Children switch the toy on with this piece, which passes a finger's push through the body's side wall to a small slide switch. Origin: middle of the wall's slot, on the wall's inner face; y up, depth inward.

- Slot: 6 mm high, 4 mm wide, through a 1.8 mm wall.
- From about y −4.5 downward the inner face turns inward by some 40 degrees.
- Switch lever: 2 mm high, 1.5 mm wide, tip 2.0 mm deep. Its centre travels from y −0.2 to 1.8. The switch body begins 6.0 mm deep.
- The piece must stay in when pulled, reach both switch positions, and leave no view past it into the body.
- Finger force about 2 N.
- 100,000 a year, in a colour that stands out.

The slider is one ABS moulding: a knob outside, a plate behind the wall and a socket for the lever. The plate, 5.2 by 9.6 mm and 1.2 mm thick, is larger than the slot, so the knob can't be pulled out. At each end of the travel it reaches 0.8 mm past the slot's edge, at the lower end with a sloping lip.

The knob is 3.6 by 3 mm and stands about 4 mm out of the wall, with small grip flutes at its sides. With 2 mm of travel it uses 5 of the slot's 6 mm, so the switch's own ends stop it and not the slot.

In the low position the plate reaches y −5.8, where the wall already turns inward. A bevel on its lower edge, 1.4 mm high and 1 mm deep, clears that curve: the lip that it leaves begins 1.25 mm deep, and the wall's inner face is about 1 mm deep there. Without the bevel the plate would jam short of the off position.

The lip closes the straight view from above. In the high position the plate's outer face ends at y −2.4, 0.6 mm short of the slot's lower edge, and past a plate of 8.2 mm with a 0.7 mm bevel one would look in. The steepest look under the knob's end falls 2.6 mm over 5.95 mm of depth, or 0.44 mm per mm. At the lip's edge, 1.25 mm deep, it has come down to y −3.55, and the lip reaches y −3.8.

But from above and to one side one can still look in past the knob's side, so the piece as drawn misses that need. Such a look can fall 2.5 / 1.8 = 1.4 mm per mm or more, and the lip stops only those up to 0.8 / 1.25 = 0.64. Before moulds are made, the wall's inner face must run straight down to y −6.1 behind the plate, which leaves 0.9 mm of wall there. The plate then needs no bevel, and its flat face overlaps the slot by 0.8 mm at both ends of the travel. Wall and plate must change together: behind the present wall a plate without the bevel would jam about 1 mm short of the off position. The model below has the bevel and the lip, made for the wall that turns inward.

The socket is 2.1 by 1.6 mm inside, 0.1 mm over the lever, with walls of 1.1 mm. It ends about 1 mm before the switch body.

The model, in CadQuery:

```python
"""Slider. Its plate lies on z = 0 inside the flank, the knob points to +z, and it slides along y.

The origin is the middle of the plate's outer face. That lies about 0.25 mm behind the wall's inner face, at the slot's y -1 when off and y 1 when on.
"""

import cadquery as cq

DRAFT = 1.0
RIB_DRAFT = 0.75
SWITCH_AT = (-18.25, 121.8)
SWITCH_BODY = (8.6, 4.5, 4.4)
SWITCH_LEVER = (2, 1.5, 4)
SLIDER_X, SLIDER_Z, SLIDER_KNOB = 26.2, 121, (3.6, 3, 6.2)
SLIDER_PLATE, SLIDER_T, SLIDER_BEVEL = (5.2, 9.6), 1.2, (1.4, 1)  # the bevel's height and depth

lever_top, rise = SLIDER_X + SWITCH_AT[0] - SWITCH_BODY[1] / 2 - SWITCH_LEVER[2], SWITCH_AT[1] - SLIDER_Z

plate = (
    cq.Workplane("XY", origin=(0, 0, -SLIDER_T))
    .rect(*SLIDER_PLATE)
    .extrude(SLIDER_T)
    .edges("|Z")
    .fillet(1.2)
)

# the bevel clears the flank, which curves in below the slot; the lip behind it closes the straight view from above
bevel = (
    cq.Workplane("YZ", origin=(0, -SLIDER_PLATE[1] / 2, 0))
    .polyline([(0, 0), (0, -SLIDER_BEVEL[1]), (SLIDER_BEVEL[0], 0)])
    .close()
    .extrude(SLIDER_PLATE[0], both=True)
)

knob = (
    cq.Workplane("XY")
    .placeSketch(cq.Sketch().rect(*SLIDER_KNOB[:2]).vertices().fillet(0.5))
    .extrude(SLIDER_KNOB[2], taper=DRAFT)
)

# grip flutes
flutes = (
    cq.Workplane("XY", origin=(0, 0, SLIDER_KNOB[2] / 2))
    .rarray(SLIDER_KNOB[0], SLIDER_KNOB[1] / 3, 2, 2)
    .rect(0.7, 0.4)
    .extrude(SLIDER_KNOB[2] / 2)
)

# socket for the switch's lever
socket = (
    cq.Workplane(cq.Plane(origin=(0, rise, -SLIDER_T), xDir=(1, 0, 0), normal=(0, 0, -1)))
    .placeSketch(cq.Sketch().rect(3.8, 4.3).vertices().fillet(0.5))
    .extrude(lever_top + 2.9 - SLIDER_T, taper=RIB_DRAFT)
)
lever = cq.Workplane("XY", origin=(0, rise, -lever_top - 4)).box(
    SWITCH_LEVER[1] + 0.1, SWITCH_LEVER[0] + 0.1, 4, centered=(True, True, False)
)

result = plate.cut(bevel).union(knob).cut(flutes).union(socket).cut(lever)
```
